- Datum: the corner where a floor tie's top face meets a side frame's upright inner face. Tie and post are both 50 mm wide, on one centre line.
- Job: join the two, and carry a levelling foot beside the tie.
- Post bolts: M10, 30 and 80 mm up. Tie bolts: M10, 36 and 75 mm out.
- Foot: M12 stud with a nut above and below, 36 mm out and 42 mm to one side. That side is the left on half the brackets and the right on the others.
- The foot pushes up with 500 N at most.
- Make 72 a year, for a workshop floor.

An angle folded from one piece of 4.76 mm S235 does all three jobs. The base reaches 95 mm along the tie and the wall stands 100 mm up the post, both 120 mm wide at the fold. They taper to the tubes' 50 mm where only the bolts need them.

Stud holes of 13 mm are cut on both sides, so the same bracket serves left and right; one hole stays empty. The foot's push bends the base about the bolt line: 500 N × 42 mm over 73 mm of plate left between the holes gives 76 MPa. The lowest bolt in the wall stands 30 mm up, so its 22 mm flange clears the bend, which ends at 9.5 mm. It is laser cut, folded and powder coated.

The part in FreeCAD (millimetres):

```python
"""Tie bracket."""

import math

import FreeCAD as App
import Part
from FreeCAD import Vector

PLATE = 4.76
CLEAR = {3: 3.4, 4: 4.5, 5: 5.5, 6: 6.6, 8: 9, 10: 11, 12: 13}
TUBE = 50
HALF = TUBE / 2
POST_BOLTS = (55, 105)
TIE_BOLTS, TIE_FOOT = (36, 75), (36, 42)
BOTH = (-1, 1)

X, Z = Vector(1, 0, 0), Vector(0, 0, 1)


def outline(points):
    points = [Vector(*p) for p in points]
    return Part.Face(Part.makePolygon(points + points[:1]))


def holes(d, points, direction=Z):
    return [Part.makeCylinder(d / 2, PLATE, Vector(*p), direction) for p in points]


def flange(a, b, height, t):
    """Folds a wall up along a to b, its outer face; the base lies to the left and ends 2 t short of that line."""
    start = Vector(a[0], a[1], 0)
    along = Vector(b[0], b[1], 0) - start
    inward = Vector(-along.y, along.x, 0).normalize()

    def at(u, z):
        return start + inward * u + Z * z

    def bend(r):
        mid = 2 * t - r * math.sqrt(0.5)
        return Part.Arc(at(2 * t - r, 2 * t), at(mid, mid), at(2 * t, 2 * t - r)).toShape()

    wall = Part.makePolygon([at(0, 2 * t), at(0, height), at(t, height), at(t, 2 * t)])
    end = Part.makeLine(at(2 * t, t), at(2 * t, 0))
    profile = Part.Wire([end, bend(2 * t)] + wall.Edges + [bend(t)])
    return Part.Face(profile).extrude(along)


half, reach, height = 60, 95, 100
base = outline([
    (2 * PLATE, -half, 0), (54, -half, 0), (reach, -HALF, 0),
    (reach, HALF, 0), (54, half, 0), (2 * PLATE, half, 0),
]).extrude(Z * PLATE)
bracket = base.fuse(flange((0, half), (0, -half), height, PLATE)).removeSplitter()

cuts = []
for way in BOTH:
    corner = outline([(0, way * half, 40), (0, way * half, height), (0, way * HALF, height)])
    cuts.append(corner.extrude(X * PLATE))
cuts += holes(CLEAR[10], [(x, 0, 0) for x in TIE_BOLTS])
cuts += holes(CLEAR[12], [(TIE_FOOT[0], way * TIE_FOOT[1], 0) for way in BOTH])
cuts += holes(CLEAR[10], [(0, 0, z - HALF) for z in POST_BOLTS], X)

result = bracket.cut(cuts).removeSplitter()
Part.show(result)
```
